Needed: 20,000 posts a year that carry the roof of a small drone above its arm roots. The battery, 0.9 kg, is strapped on that roof.

- The post stands on a flat plate, and the roof's underside is 18 mm above it.
- An M3 bolt from below enters it by 6.5 mm. This bolt also clamps the arm's root, so it is tightened hard.
- An M3 countersunk screw from above enters it by 5.6 mm.
- Signal wires pass by, with their nearest surface 3 mm from the post's axis. At one post, a shrink sleeve round such wires comes to 2.5 mm from the axis, between 7.1 and 9.7 mm above the plate.
- The assembler must be able to hold the post while the bolt is turned.

The post is 18 mm long and 5.5 mm across, which leaves at least 0.25 mm to the wires. A hexagon for a spanner would have to be smaller across its flats to keep its corners inside that room. A round post with a diamond knurl over 5.5 mm at each end gives the grip instead.

It is turned from 6061-T6 bar. One 2.5 mm hole runs right through, and each end is tapped M3 to 8 mm. That is deeper than either screw reaches, and the screws' tips stay 5.9 mm apart. Between the knurls the post narrows to 4.5 mm, which leaves 0.25 mm to the sleeve and saves mass. The waist must stay, as a post 5.5 mm across at that height would run 0.25 mm into the sleeve. Both ends are alike, so it can't be fitted upside down.

CAD program (CadQuery, mm):

```python
"""Short standoff."""

import math
import cadquery as cq

PLATE_T = 2.5
ARM_T = 5
CLAMP_T = 2
BODY_H = 25
ARM_TOP = PLATE_T + ARM_T
CLAMP_TOP = ARM_TOP + CLAMP_T
ROOF = PLATE_T + BODY_H
POST_D, POST_WAIST, KNURL_L, TAP_L = 5.5, 4.5, 5.5, 8
KNURL_STARTS, KNURL_SLANT, KNURL_DEPTH = 12, 30, 0.08   # a diamond knurl, drawn shallow
M3_DRILL = 2.5
SHORT_L = ROOF - CLAMP_TOP
LEAD_IN = 0.3


def knurled_end():
    r, waist = POST_D / 2, POST_WAIST / 2
    top = KNURL_L + r - waist
    profile = [(r - LEAD_IN, 0), (r, LEAD_IN), (r, KNURL_L), (waist, top)]
    end = (
        cq.Workplane("XZ")
        .polyline([(0, 0), *profile, (0, top)])
        .close()
        .revolve(360, (0, 0, 0), (0, 1, 0))
    )
    pitch = math.pi * POST_D / math.tan(math.radians(KNURL_SLANT))
    for left in (False, True):
        helix = cq.Wire.makeHelix(pitch, KNURL_L + LEAD_IN, r, lefthand=left)
        groove = (
            cq.Workplane("XY")
            .polyline([
                (r - KNURL_DEPTH, 0),
                (r + KNURL_DEPTH, -4 * KNURL_DEPTH),
                (r + KNURL_DEPTH, 4 * KNURL_DEPTH),
            ])
            .close()
            .sweep(helix, isFrenet=True)
            .val()
        )
        grooves = (
            cq.Workplane("XY")
            .polarArray(0, 90 / KNURL_STARTS, 360, KNURL_STARTS)
            .eachpoint(lambda loc: groove.moved(loc))
        )
        end = end.cut(grooves)
    return end


length = SHORT_L

end = knurled_end()
post = (
    cq.Workplane("XY")
    .circle(POST_WAIST / 2)
    .extrude(length)
    .union(end)
    .union(end.rotate((0, 0, 0), (1, 0, 0), 180).translate((0, 0, length)))
    .cut(cq.Workplane("XY").circle(M3_DRILL / 2).extrude(length))
    .cut(cq.Workplane("XY").circle(1.5).extrude(TAP_L))
    .cut(cq.Workplane("XY").workplane(offset=length - TAP_L).circle(1.5).extrude(TAP_L))
)

result = post
```
